It joins a wheel fork to its steering gear, and wires pass down its middle. Heights are from the fork's top face, z = 0.

- Fork: a 24 mm centring bore, 5 mm deep. A 4 mm stop disc lies between fork and shaft. Two 5 mm dowels on a 65 mm circle reach up to z = 7.6.
- Bearing ring: 55 mm bore, lower face at z = 18, with eight M5 threads on the same 65 mm circle, 22.5° from the dowels. Screws come up from the fork, each tightened to 10 kN.
- A lip seal for an 80 mm shaft runs at z = 9.5 to 17.5.
- Gear cup: seat at z = 26, 19.01 mm bore, ten M4 screws on a 26 mm circle that reach 8 mm below the seat.
- A wire tube, 14 mm inside and 16.04 mm outside at its foot, is pressed in from above down to z = 10.
- Loads: 90 N m of steering torque, and 685 N m of bending when the wheel hits a kerb.
- 400 a year.

All seats share one axis, so the shaft is turned. The seats for ring, gear cup and wire tube are cut in one holding, which keeps the gear running true.

The main body is a flange of 80 mm diameter from z = 4 to 18. Its rim is the seal's running face, and the fork's screws clamp it against the bearing ring through eight 5.5 mm holes. The 80 kN of preload makes about 38 MPa under the ring; 685 N m changes this by about 22 MPa at the edge, so the joint stays closed.

Above it a 55 mm step centres the ring, and an 18.99 mm spigot, 3 mm high, centres the gear cup. Below, a 23.96 mm spigot reaches 4 mm into the fork. Two 5.1 mm holes, 5 mm deep, clear the dowels.

Ten blind M4 threads, 9.5 mm deep, carry the steering torque. They are the reason for 7075-T6, whose threads hold more than those of softer alloys. The bore is 16.2 mm from the top to z = 22, 16 mm down to z = 10 and 14 mm below, so the tube lands on a step and the wires meet no edge.

The 16.2 mm length keeps the tube's press out of the upper spigot. With 16 mm to the top, the spigot's wall would be only 1.5 mm, and the press would swell it by about 0.02 mm, which is all its play in the gear cup, so the cup would jam. Below z = 22, 12 mm of press hold the tube.

CAD program (build123d, mm):

```python
"""Steering shaft. Its upper spigot centres the flexspline."""

from math import cos, radians, sin
from build123d import *

SPIGOT_D = 24
SPIGOT_L = 5
DISC_T = 4
RING = (55, 120, 15)
RING_Z = 18
RING_INNER_PCD = 65
MAIN_SEAL = (80, 95, 8)
SHAFT_TOP, FLEX_PCD, FLEX_SPIGOT, WIRE_TUBE, TUBE_FOOT_D, TUBE_FOOT_Z = 26, 26, (19, 3), (14, 17), 16, 10
TUBE_RELIEF = (16.2, 22)  # bore, and the height it starts at: the tube's press would swell the upper spigot
DOWEL = (5, 12)
DOWEL_DEPTH = 5
PITCH = {2.5: 0.45, 3: 0.5, 4: 0.7, 5: 0.8, 6: 1, 8: 1.25, 12: 1.5}
CLEAR = {3: 3.4, 4: 4.5, 5: 5.5, 6: 6.6, 8: 9}
HANGING = (Align.CENTER, Align.CENTER, Align.MAX)
FLIP = Rot(180, 0, 0)


def circle_of(pcd, count, z=0, start=0):
    return [Pos(pcd / 2 * cos(a), pcd / 2 * sin(a), z) for a in (radians(start + 360 * k / count) for k in range(count))]


def chamfered(profile):
    """The corners of a turned profile (r, z, chamfer), with each chamfer as its two ends."""
    points = []
    for before, here, after in zip(profile[-1:] + profile, profile, profile[1:] + profile[:1]):
        p = Vector(here[:2])
        points += [p + (Vector(q[:2]) - p).normalized() * here[2] for q in (before, after)] if len(here) > 2 else [p]
    return [(p.X, p.Y) for p in points]


def half_section(profile):
    with BuildSketch(Plane.XZ) as section:
        Polygon(*chamfered(profile), align=None)
    return section.sketch


def holes(places, d, depth):
    with Locations(*places):
        Cylinder(d / 2, depth, align=HANGING, mode=Mode.SUBTRACT)


def drilled_depth(d, depth):
    return depth + 3 * PITCH[d]


def blind_threads(places, d, depth):
    holes(places, d, depth)
    holes(places, d - PITCH[d], drilled_depth(d, depth))


SPIGOT_TOP = SHAFT_TOP + FLEX_SPIGOT[1]
STEERING_SHAFT = [
    (WIRE_TUBE[0] / 2, 1 - SPIGOT_L, 1), (SPIGOT_D / 2 - 0.02, 1 - SPIGOT_L, 0.5), (SPIGOT_D / 2 - 0.02, DISC_T), (MAIN_SEAL[0] / 2, DISC_T, 0.5),
    (MAIN_SEAL[0] / 2, RING_Z, 1), (RING[0] / 2, RING_Z), (RING[0] / 2, SHAFT_TOP, 0.5), (FLEX_SPIGOT[0] / 2 - 0.005, SHAFT_TOP),
    (FLEX_SPIGOT[0] / 2 - 0.005, SPIGOT_TOP, 0.3), (TUBE_RELIEF[0] / 2, SPIGOT_TOP, 0.3), (TUBE_RELIEF[0] / 2, TUBE_RELIEF[1]),
    (TUBE_FOOT_D / 2, TUBE_RELIEF[1]), (TUBE_FOOT_D / 2, TUBE_FOOT_Z), (WIRE_TUBE[0] / 2, TUBE_FOOT_Z)]
CROWN_SCREWS, DOWELS = circle_of(RING_INNER_PCD, 8, start=22.5), circle_of(RING_INNER_PCD, 2)
SHAFT_DOWELS = [Pos(0, 0, DISC_T) * p * FLIP for p in DOWELS]
FLEX_SCREWS, FLEX_THREAD = circle_of(FLEX_PCD, 10, SHAFT_TOP), 9.5

with BuildPart() as shaft:
    revolve(half_section(STEERING_SHAFT))
    holes([Pos(0, 0, RING_Z) * p for p in CROWN_SCREWS], CLEAR[5], RING_Z - DISC_T)
    holes(SHAFT_DOWELS, DOWEL[0] + 0.1, DOWEL_DEPTH)
    blind_threads(FLEX_SCREWS, 4, FLEX_THREAD)

result = shaft.part
```
